A paste bath that pulls out like a drawer needs its two ends closed, and both ends tied to the drawer's front plate.

Datum is the bath's rear lower outside corner. The bath is an open channel of 1.5 mm stainless, 98 mm wide and 26 high. The drawer's front plate stands parallel to its rear wall, 38 mm behind it. A paste pipe, 18 outside and 16 bore, runs along the bath and ends against this part, with its axis 10.5 forward and 10.5 up. Its end must open for a brush, and is then shut by a push-in rubber plug for a 12 mm hole, whose head stands out 2 mm.

Beyond the channel's end there are 6 mm to the machine's side, plug included. A roller's journal, 15 mm thick, crosses that gap with its axis 59.8 forward and 35.2 up, which is 1.7 mm clear of the channel's rim. The joints must hold paste. Washed daily; 120 a year.

One flat plate can do both jobs: it closes the channel, and runs on 38 mm to the rear as the arm that carries the drawer's front. That saves two brackets and their crevices, where paste would dry.

The plate is 136 x 26 mm, laser-cut from 3 mm stainless 304 so that it welds to the channel, the pipe and the front alike. Twice the channel's thickness makes the arm stiff enough to pull the drawer by. With the plug's 2 mm head it takes 5 of the 6 mm beside it.

The only hole is 12 mm, on the pipe's axis. It takes the plug, and being smaller than the 16 mm bore it leaves a 2 mm ledge all round. A bottle brush still goes through. The plate has no bends and no handed features, so one drawing serves both ends.

CAD program (build123d, mm):

```python
"""Trough end. It closes the trough below the roller's journal, and reaches back to the drawer's front.

x points forward and z up. The bath's rear lower outside corner lies at x = 146, z = 430; y = 0 is the middle of the plate's thickness.
"""

import math
from build123d import *

X = Vector(1, 0, 0)
Y = Vector(0, 1, 0)
CUT = Mode.SUBTRACT
COVER_T = 1.5
HEAD_X = (112, 452)
TROUGH_X = (146, 244)
TROUGH_Z = (430, 456)
TROUGH_END = 3
SPREADER_D = 18
SPREADER_PLUG = 12
SPREADER_AXIS = tuple(edge[0] + COVER_T + SPREADER_D / 2 for edge in (TROUGH_X, TROUGH_Z))
SILL_T = 4
SILL_X = HEAD_X[0] - SILL_T


def outline(points):
    """A face through (u, v) corners; a third number rounds the corner, or chamfers it if negative."""
    points = [p for k, p in enumerate(points) if p[:2] != points[k - 1][:2]]
    corners, runs = [Vector(p[0], p[1]) for p in points], []
    for k, (p, here) in enumerate(zip(points, corners)):
        back, on = (corners[k - 1] - here).normalized(), (corners[(k + 1) % len(points)] - here).normalized()
        r, half = (p[2] if len(p) > 2 else 0), math.radians(back.get_angle(on)) / 2
        leg = r / math.tan(half) if r > 0 else -r
        crown = [here + (back + on).normalized() * (r / math.sin(half) - r)] if r > 0 else []
        runs.append([here + back * leg, *crown, here + on * leg] if r else [here])
    edges = []
    for run, following in zip(runs, runs[1:] + runs[:1]):
        if len(run) > 1:
            edges.append(Edge.make_three_point_arc(*run) if len(run) == 3 else Edge.make_line(*run))
        if (following[0] - run[-1]).length > 1e-6:
            edges.append(Edge.make_line(run[-1], following[0]))
    return Face(Wire(edges))


def rect(u0, u1, v0, v1, r=0):
    return outline([(u0, v0, r), (u1, v0, r), (u1, v1, r), (u0, v1, r)])


def disc(d, u=0, v=0):
    return Face(Wire.make_circle(d / 2, Plane((u, v, 0))))


def pad(sketch, axis, start, end, mode=Mode.ADD):
    """Extrudes faces along X (drawn in y, z), Y (drawn in x, z) or Z (drawn in x, y)."""
    plane = Plane.YZ if axis == X else Plane.XZ if axis == Y else Plane.XY
    plane = Plane(axis * min(start, end), plane.x_dir, plane.z_dir)
    extrude([plane * face for face in (sketch if isinstance(sketch, list) else [sketch])], abs(end - start), dir=axis, mode=mode)


def either(size, about=0):
    return about - size, about + size


with BuildPart() as end:
    pad(rect(SILL_X, TROUGH_X[1], *TROUGH_Z), Y, *either(TROUGH_END / 2))
    pad(disc(SPREADER_PLUG, *SPREADER_AXIS), Y, *either(TROUGH_END), CUT)  # a brush goes through the spreader pipe

result = end.part
```
